- Job: housing and outlet of a screw-down valve under a glass separatory funnel.
- Datum: z along the plunger's axis, which slants 45 degrees downward; valve shut.
- Inlet: joins a borosilicate tube, 15 mm outside and 11 inside, at z = −17.
- Plunger: its 30 degree cone is 6 mm wide at z = −2.3 and 2.5 at −8.8. Its 11.8 mm land starts at 7.5. It lifts 6 mm toward +z.
- O-ring: 12.7 mm outside before squeezing, centred at 22.5, for a 12 mm bore.
- Knob: 21 × 2 round right-hand thread from z = 30. Its web is at 44; its 29.5 mm flange starts at 25.5.
- Outlet: plumb, reaching 40 mm into a 12.2 mm flask neck.
- Empties 500 mL within two minutes under a 130 mm mean head.
- Loads: 80 N of thrust from the knob.
- Solvents; autoclaved at 121 °C.
- 5,000 a year.

It is fused to borosilicate tube, so I use the same glass 3.3. Heavy tube is necked for the seat and threaded, and the stem is sealed on and bent. Bore and seat are ground last, true to each other.

A 4 mm throat passes about 12 mL/s. The seat widens from it to 5.5 mm at the plunger's own angle, in a wall grown to 5.5 mm at the throat.

The 6 mm port sits at z = 9.5. Its far lip is 9 mm short of the O-ring, which therefore never crosses it. The bore opens to 13.2 mm at its mouth, wider than the free ring, to lead it in. The barrel ends at z = 42, 2 mm short of the knob's web, so the seat closes first.

The 10 mm stem leaves square and bends 45 degrees at a 38 mm radius, then runs 54 mm straight. Its 11 mm bead strengthens the tip. The mouth, 4.5 mm, stays wider than the throat.

The part in FreeCAD (millimetres):

```python
"""Valve body."""

import math
import FreeCAD as App
import Part
from FreeCAD import Vector

WALL = 2
VALVE_ANGLE = 45
ELBOW_D = 15
BARREL_D, BORE_D = 20, 12
BARREL_L, INLET_L, LEAD_IN_L, LEAD_IN = 42, 17, 2, 0.6
THROAT_D, SEAT_D, SEAT_Z, SEAT_ANGLE, BORE_Z = 4, 5.5, -6, 15, 0  # the seat lies in the inlet, ahead of the shoulder
THREAD_D, PITCH, THREAD_Z = 21, 2, 28  # round thread, right hand, to no standard
PORT_Z, PORT_FILLET = 9.5, 1.5
STEM_D, STEM_BORE, STEM_RUN, STEM_R, STEM_L = 10, 6, 31, 38, 70  # run and length are to the corner of the bend
BEAD_D, BEAD_H, BEAD_BORE = 11, 5, 4.5


def slope(degrees):
    return math.tan(math.radians(degrees))


def seat_z(d):
    """Where the seat's cone has that diameter."""
    return SEAT_Z + (d - THROAT_D) / 2 / slope(SEAT_ANGLE)


VALVE_ROOM = [
    (ELBOW_D / 2 - WALL, -INLET_L),
    (ELBOW_D / 2 - WALL, -INLET_L + 2, 6),
    (THROAT_D / 2, SEAT_Z - 1, 2),
    (THROAT_D / 2, SEAT_Z),
    (SEAT_D / 2, seat_z(SEAT_D)),
    (BORE_D / 2, BORE_Z, 3),
    (BORE_D / 2, BARREL_L - LEAD_IN_L),
    (BORE_D / 2 + LEAD_IN, BARREL_L),
]
BARREL_SKIN = [
    (ELBOW_D / 2, -INLET_L), (ELBOW_D / 2, -3.5, 3), (BARREL_D / 2, -0.5, 3),
    (BARREL_D / 2, THREAD_Z - PITCH), (THREAD_D / 2, THREAD_Z), (THREAD_D / 2, BARREL_L, 0.8), (BORE_D / 2, BARREL_L),
]
TIP_SKIN = [(STEM_D / 2, STEM_L - BEAD_H - 2), (BEAD_D / 2, STEM_L - BEAD_H + 1, 3), (BEAD_D / 2, STEM_L, 2), (BEAD_BORE / 2, STEM_L)]
TIP_ROOM = [(STEM_BORE / 2, STEM_L - BEAD_H), (BEAD_BORE / 2, STEM_L - 2, 3), (BEAD_BORE / 2, STEM_L - 0.7, 1.5), (STEM_BORE / 2, STEM_L)]
PORT = Vector(0, 0, PORT_Z)
DROP = App.Placement(Vector(-STEM_RUN, 0, PORT_Z), App.Rotation(Vector(0, 1, 0), -VALVE_ANGLE))


def rounded_wire(points, radii):
    """A polyline with its inner corners rounded to their radii."""
    edges = []
    start = points[0]
    for before, corner, after, r in zip(points, points[1:], points[2:], radii[1:]):
        if r:
            u = (before - corner).normalize()
            v = (after - corner).normalize()
            half = u.getAngle(v) / 2
            a = corner + u * (r / math.tan(half))
            b = corner + v * (r / math.tan(half))
            middle = corner + (u + v).normalize() * (r / math.sin(half) - r)
            edges.append(Part.LineSegment(start, a).toShape())
            edges.append(Part.Arc(a, middle, b).toShape())
            start = b
        else:
            edges.append(Part.LineSegment(start, corner).toShape())
            start = corner
    edges.append(Part.LineSegment(start, points[-1]).toShape())
    return Part.Wire(edges)


def turned(profile):
    """The solid between a profile and the z axis."""
    ends = [(0, profile[-1][1]), (0, profile[0][1])]
    corners = [(*p, 0)[:3] for p in profile + ends + profile[:1]]
    wire = rounded_wire([Vector(x, 0, z) for x, z, r in corners], [r for x, z, r in corners])
    return Part.Face(wire).revolve(Vector(0, 0, 0), Vector(0, 0, 1), 360)


stem = rounded_wire([PORT, DROP.Base, DROP.multVec(Vector(0, 0, STEM_L - BEAD_H))], [0, STEM_R, 0])


def swept(d):
    """A round bar along the stem."""
    circle = Part.Wire([Part.makeCircle(d / 2, PORT, Vector(1, 0, 0))])
    return stem.makePipeShell([circle], True, False)


body = turned(BARREL_SKIN).fuse(swept(STEM_D)).removeSplitter()
port_edges = [
    e for e in body.Edges
    if -BARREL_D / 2 < e.CenterOfMass.x < -BARREL_D / 4 and abs(e.CenterOfMass.z - PORT_Z) < STEM_D / 2
]
body = body.makeFillet(PORT_FILLET, port_edges)

# the tip is gathered into a bead
body = body.fuse(turned(TIP_SKIN).transformed(DROP.toMatrix())).removeSplitter()

body = body.cut(turned(VALVE_ROOM))
body = body.cut(swept(STEM_BORE))
body = body.cut(turned(TIP_ROOM).transformed(DROP.toMatrix()))

result = body.removeSplitter()
Part.show(result)
```
